A motor box on a robot's head is open on its left. Cables enter there from a drag chain. This part closes the side and comes off when the wiring is serviced.

Positions: (forward of the box's outer rear face, above its lower edge), mm.

- The side is 112.5 high. The rear wall takes up the first 1.5, and another cover starts at 100.
- Behind the side lies a milled plate, from 61.5 to 77.5 high, with M3 threads at (43,69.5), (84,69.5).
- The chain's end bracket goes outside, with M3 screws into the same plate at (15.5,66.5), (26.5,66.5).
- Four leads of up to 5 mm come side by side out of the chain, whose middle is at (21,83.5). The chain is 22 wide and 18 high inside. The leads are unplugged inside the box.
- The head moves at 600 mm/s all day; the leads mustn't chafe.
- 300 a year, indoors, white.

Making this side a separate flat sheet lets the wiring be reached without taking the box off. It is 1.5 mm 5052-H32, laser cut, tumbled to dull the edges that leads touch, and powder coated.

The sheet measures 97.7 x 112.5 mm. It stays 0.3 mm off the rear wall and 0.5 mm off the front cover, which leaves room for paint.

The window for the leads is 10 mm high and runs 31.2 mm in from the sheet's rear edge, with 3 mm corners at its front end. Four 5 mm leads need 20 mm side by side. Its lower edge is at 79.5 mm, just above the milled plate, so no lead bends over that plate's edge.

A window closed all round would leave the sheet hanging on the leads until they are unplugged behind it. This one is open to the rear at its full height. With all four screws out and the chain's end eased outward, the sheet is drawn out clear of the front cover and slides forward off the leads. Behind the chain a gap of less than 9 x 10 mm stays open, too small for a finger.

Bare leads would chafe here. Those that lie on the chain's floor, at 74.5 mm, climb 5 mm over the window's lower edge, and a dulled, painted edge of 1.5 mm sheet still rubs them. So woven harness tape, 0.3 mm thick, is wound round the flat row of four in two layers, for 40 mm where it passes the sheet. That makes them 21.2 x 6.2 mm, which the window takes, and the chain with 0.8 mm to spare.

The chain's screws pass through 3.4 mm holes into the milled plate. The chain's pull goes there, and the sheet is only clamped.

The part in CadQuery (millimetres):

```python
"""Chain plate. x points right, y up and z forward; the box's lower edge is at y = 199.5, its outer rear face at z = -100."""

import cadquery as cq

CLEAR = {3: 3.4, 4: 4.5, 5: 5.5, 6: 6.6, 8: 9}
SHEET = 1.5


def grid(ys, zs):
    return [(y, z) for y in ys for z in zs]


def pair(half, middle=0):
    return (middle - half, middle + half)


COVER_W = 146
X_HEIGHT = 482
BEAM_LOW, BEAM_TOP = pair(COVER_W / 2, X_HEIGHT)
Z_LOW = 395
HOOD_HALF = 39
HOOD_REAR = -100
HOOD_TOP = 312
BOX_LOW = 199.5
Z_BACK_H = 261
HEAD_T = 16
BOX_HOLES = grid([Z_BACK_H + HEAD_T / 2], (-16, -57))
CHAIN_Z = -79
CHAIN_H = 22
CHAIN_R = 56
CHAIN_TOP = BEAM_TOP + CHAIN_H / 2 + 2 * CHAIN_R
CHAIN_MOVING = grid([266], pair(5.5, CHAIN_Z))


def outline(u, v, radius):
    """A rounded rectangle of the sheet, between its edges."""
    return (
        cq.Workplane("YZ", origin=(-HOOD_HALF, 0, 0))
        .moveTo(sum(u) / 2, sum(v) / 2)
        .rect(u[1] - u[0], v[1] - v[0])
        .extrude(SHEET)
        .edges("|X")
        .fillet(radius)
    )


plate = outline((BOX_LOW, HOOD_TOP), (HOOD_REAR + SHEET + 0.3, -0.5), 1)
# The window's rear corners lie beyond the sheet, so it is open there and the sheet slides forward off the taped leads
window = outline(pair(5, CHAIN_TOP + 1 - Z_LOW), (HOOD_REAR - 3, CHAIN_Z + 12), 3)

result = (
    plate.cut(window)
    .pushPoints(BOX_HOLES + CHAIN_MOVING)
    .circle(CLEAR[3] / 2)
    .cutBlind(SHEET)
)
```
